- Three screw clamps lock a hand-turned column to its base. Each has a jaw that presses on the column's flange and on a fixed heel. This part anchors the screw between the two.
- Datum: the base's deck, at the column's axis.
- Screw: M16, upright, at 352 mm radius. Its tip stands 48 mm above the deck when clamped.
- Jaw: its underside lies 83 mm above the deck, and it may touch only flange and heel.
- Room: the slewing ring's seat ends at 326 mm radius, and the heel begins at 400 mm.
- Pull: about 200 N by hand at 85 mm, or 200 x 85 / (0.2 x 16) = 5.3 kN.
- The screw is worked at every change of angle, in flux dust.
- Yearly need: 90.

This is a nut on a pillar, so I make it from one piece of S235 flat bar: sawn, drilled, tapped and welded to the deck.

- **Height 79 mm:** the top stays 4 mm below the jaw. A post that reached the jaw would take the clamping force itself, and the flange would stay loose.
- **Thread:** M16, 40 mm deep from the top, in a 45 mm hole. The clamped screw engages 79 - 48 = 31 mm, nearly two diameters, which suits a mild steel thread in frequent use. Another 9 mm of thread stays free below the tip, so the screw cannot bottom before the jaw grips.
- **Section:** 35 mm along the radius and 50 mm across. It clears the ring's seat by 8.5 mm and the heel by 30.5 mm. Round the thread, 5300 N / 1550 mm² is only 3.4 N/mm². The section gives the thread thick walls and the weld a long run.

The part in OpenSCAD (millimetres):

```openscad
// Clamp post. The origin lies on the deck, on the screw's axis, 352 mm from the column's; x runs along the radius.

$fn = 96;
eps = 0.01;

PAD_T = 12;
BEAM = 160;
DECK_T = 10;
DECK_Z = PAD_T + BEAM + DECK_T;
SEAT_T = 5;
RING_Z = DECK_Z + SEAT_T;
RING_H = 56;
FLANGE_T = 22;
FLANGE_Z = RING_Z + RING_H;
COLUMN_Z = FLANGE_Z + FLANGE_T;

high = COLUMN_Z - DECK_Z - 4;  // it stops short of the jaw, which bears on flange and heel only

module post() {
    difference() {
        translate([-35 / 2, -50 / 2, 0])
            cube([35, 50, high]);
        translate([0, 0, high - 45])
            cylinder(d = 16, h = 45 + eps);
    }
}

post();
```
